- Needed: 50,000 a year of a small pinion for the fast end of a steering servo's gear train.
- Turns at about 4,000 rpm on a fixed, ground 1.99 mm pin, in grease.
- Datum: upper face of the brass wheel that drives it and turns with it. That wheel is 1.2 mm thick, z = -1.2 to 0, and brings 0.05 N m.
- Drives a brass wheel: 49 teeth, module 0.3, 20°, shift -0.4, at 9.0 mm centres, z = 0.4 to 1.9 mm. Ratio 49:11, tooth force 27 N at full load.
- A slower steel pinion turns on the same pin from z = 2.3 mm up. The two may touch endwise, but their teeth must not rub.
- Bores under 3 mm can't be ground here.

Eleven teeth of module 0.3 round a 2 mm pin leave little metal: the root circle is 2.79 mm and the wall over the bore under 0.4 mm. A hardened case on both sides would use up much of that. The load doesn't need one, since 27 N over 1.5 x 0.3 mm is 60 MPa, a little over 200 MPa with tooth form. The thin wall, only 0.57 of the tooth height, raises that about 2.2 times, to some 450 MPa. Annealed 42CrMo4 could yield or tire at that, but bar quenched and tempered to 1,000 MPa tensile strength carries it. I use 42CrMo4 bought in that state, hobbed and nickel-plated with no further hardening.

A shift of +0.4 avoids undercut, which this thin root couldn't afford. The full teeth are 2.1 mm long and overlap the driven wheel at both ends. Below them the teeth continue for 1.2 mm as stubs, turned to 3.5 mm, which key into the brass wheel.

On top is a plain nose, 2.7 mm across and 0.15 mm high. It meets the slower pinion first, so the contact is a small smooth ring and the teeth stay apart. The bore is reamed to 2.02 mm, which leaves room for the plating.

CAD program (FreeCAD, mm):

```python
"""First pinion."""

import math

import FreeCAD as App
import Part
from FreeCAD import Vector

STAGES = [(0.3, 9, 45), (0.3, 11, 49), (0.4, 10, 35), (0.5, 10, 33)]
TOOTH_FORMS = [(20, 0.4, 0.02), (20, 0.4, 0.02), (20, 0.4, 0.015), (25, 0.2, 0.01)]
DECK_Z = -5.5
LEAST_WALL = 0.8
THRUST_GAP, GEAR_GAP = 0.05, 0.4
BUSH_L = 1.8
PINION_BORE = 2.02
FIRST_FACE = 1.2
SECOND_FACE = 1.5
FIRST_SEAT = (3.5, 2.9)
FIRST_NOSE = (2.7, 0.15)
EDGE = 0.15  # chamfer of the small turned pieces
DECK_BUSH_Z = DECK_Z + LEAST_WALL
FIRST_Z = DECK_BUSH_Z + BUSH_L + THRUST_GAP
SECOND_Z = FIRST_Z + FIRST_FACE + GEAR_GAP
THIRD_Z = SECOND_Z + SECOND_FACE + GEAR_GAP


def tip_d(module, teeth, shift):
    return module * (teeth + 2 + 2 * shift)


def pinion_teeth(stage):
    (module, teeth, _), (angle, shift, backlash) = STAGES[stage], TOOTH_FORMS[stage]
    return module, teeth, shift, angle, backlash


def spline(points):
    curve = Part.BSplineCurve()
    curve.interpolate(points)
    return curve.toShape()


def gear_outline(z, module, teeth, shift, angle, backlash):
    """Involute spur teeth, the first of them on +x."""
    alpha = math.radians(angle)
    tip = tip_d(module, teeth, shift) / 2
    root, base = tip - 2.25 * module, module * teeth / 2 * math.cos(alpha)
    thickness = module * (math.pi / 2 + 2 * shift * math.tan(alpha)) - backlash
    foot = root + 0.25 * module  # the root is rounded below this
    start = max(foot, base)
    radii = [start + (tip - start) * (k / 4) ** 1.5 for k in range(5)]

    def point(radius, tooth, side):
        roll = math.acos(min(base / radius, 1))
        half = thickness / (module * teeth) + math.tan(alpha) - alpha - math.tan(roll) + roll
        turn = 2 * math.pi * tooth / teeth + side * half
        return Vector(radius * math.cos(turn), radius * math.sin(turn), z)

    edges = []
    for k in range(teeth):
        if foot < base:
            edges.append(Part.makeLine(point(foot, k, -1), point(base, k, -1)))
        edges.append(spline([point(r, k, -1) for r in radii]))
        edges.append(Part.Arc(point(tip, k, -1), point(tip, k, 0), point(tip, k, 1)).toShape())
        edges.append(spline([point(r, k, 1) for r in reversed(radii)]))
        if foot < base:
            edges.append(Part.makeLine(point(base, k, 1), point(foot, k, 1)))
        edges.append(Part.Arc(point(foot, k, 1), point(root, k + 0.5, 0), point(foot, k + 1, -1)).toShape())
    return Part.Face(Part.Wire(edges))


def half_section(points):
    """The half section (radius, z) of a turned piece."""
    return Part.Face(Part.makePolygon([Vector(r, 0, z) for r, z in points + points[:1]]))


def pinion(stage, face, seat_d, seat_l, nose=None):
    """A steel pinion that runs on its pin. Its full teeth stand on z = 0; below them they are turned down to stubs for the wheel."""
    seat, outside = seat_d / 2, tip_d(*pinion_teeth(stage)[:3])
    part = gear_outline(-seat_l, *pinion_teeth(stage)).extrude(Vector(0, 0, seat_l + face))
    turned = half_section([(outside, 0), (seat, 0), (seat, 2 * EDGE - seat_l), (seat - EDGE / 2, -seat_l), (outside, -seat_l)])
    part = part.cut(turned.revolve(Vector(0, 0, 0), Vector(0, 0, 1), 360))
    if nose:
        part = part.fuse(Part.makeCylinder(nose[0] / 2, nose[1], Vector(0, 0, face))).removeSplitter()
    bore = Part.makeCylinder(PINION_BORE / 2, part.BoundBox.ZLength + 2, Vector(0, 0, -seat_l - 1))
    return part.cut(bore)


FIRST_PINION = (1, THIRD_Z - THRUST_GAP - FIRST_NOSE[1] - FIRST_Z - FIRST_FACE, FIRST_SEAT[0], FIRST_FACE, FIRST_NOSE)

result = pinion(*FIRST_PINION)
Part.show(result)
```
